- A removable lid on a robot turret's front. Two sonars behind it look out through it.
- Datum: the centre of the opening, which is 128 mm wide and 124 mm high in a flat wall.
- The wall has four M4 threads, 148 mm apart across and 146 mm apart in height. The flat round the opening is 176 mm wide.
- The sonars stand on their own bracket and must keep their aim when the lid comes off. Their noses are 31.4 mm across and 64 mm apart, tilted 20 degrees down. Their axes cross the lid 27.6 mm below centre, and the noses, rounded to 8 mm at the tip, reach up to 9.5 mm outside it. Each sonar also has a 50 mm square flange behind the lid, whose upper edge ends 0.9 mm inside the wall's outer face.
- It carries no load but handling. Indoors, in plain view.
- Ten a year.

Nothing loads this lid, so a flat plate of 2 mm 5052 aluminium does. It is laser-cut, tumbled to break its edges, and painted.

At 168 × 164 mm it laps the opening by 20 mm all round and stays on the wall's flat. Four 4.5 mm holes give the M4 screws some play against a folded wall.

The sonars must not touch the lid, or it would disturb their aim. Tilted by 20 degrees, a 31.4 mm nose needs 31.4 / cos 20° = 33.4 mm of height, and 0.7 mm more across the plate's thickness. I cut round 36 mm holes, which leave at least 0.9 mm above and below and 2.3 mm at the sides. The lid then lifts straight off over the noses. Behind it, the upper edges of the sonars' flanges stay 0.9 mm from its back. They stand 85 mm above the bracket's foot, where half a degree of forward lean moves them 0.7 mm. The play of the bracket's M4 screws in 4.5 mm holes adds 0.25 mm, and together they close the gap. So before the lid goes on, lay a straightedge across the opening just above the noses, and if the flanges don't clear it by 0.5 mm, bend the bracket back until they do. Between the two holes 28 mm of plate remains.

The part in FreeCAD (millimetres):

```python
"""Sonar hatch."""

import math
import FreeCAD as App
import Part
from FreeCAD import Vector

CLEAR = {3: 3.4, 4: 4.5, 5: 5.5, 6: 6.6, 8: 9, 10: 11}  # ISO 273 medium
END_X = 420
AHEAD_AT, AHEAD_PITCH, AHEAD_DIP, AHEAD_WAY = (403, 585), 64, 20, 36  # AHEAD_AT: the robot's x (forward) and z (up) where the sonars' axes leave their bracket's face; END_X and HATCH_Z are the same for the lid's centre on the wall
HATCH = (168, 164, 2)
HATCH_Z = 606
HATCH_PITCH = (148, 146)


def grid(dx, dy, x=0, y=0):
    return [(x + i * dx / 2, y + j * dy / 2) for i in (-1, 1) for j in (-1, 1)]


def pair(dx, x=0, y=0):
    return [(x - dx / 2, y), (x + dx / 2, y)]


def drill(shape, points, d, depth):
    return shape.cut([Part.makeCylinder(d / 2, depth + 2, Vector(x, y, -1)) for x, y in points])


def hatch_plate():
    length, width, thickness = HATCH
    plate = Part.makeBox(length, width, thickness, Vector(-length / 2, -width / 2, 0))
    corners = [e for e in plate.Edges if e.BoundBox.ZLength > thickness / 2]
    plate = plate.makeFillet(4, corners)
    return drill(plate, grid(*HATCH_PITCH), CLEAR[4], thickness)


high = AHEAD_AT[1] - (END_X + HATCH[2] / 2 - AHEAD_AT[0]) * math.tan(math.radians(AHEAD_DIP))

result = drill(hatch_plate(), pair(AHEAD_PITCH, 0, high - HATCH_Z), AHEAD_WAY, HATCH[2])
Part.show(result)
```
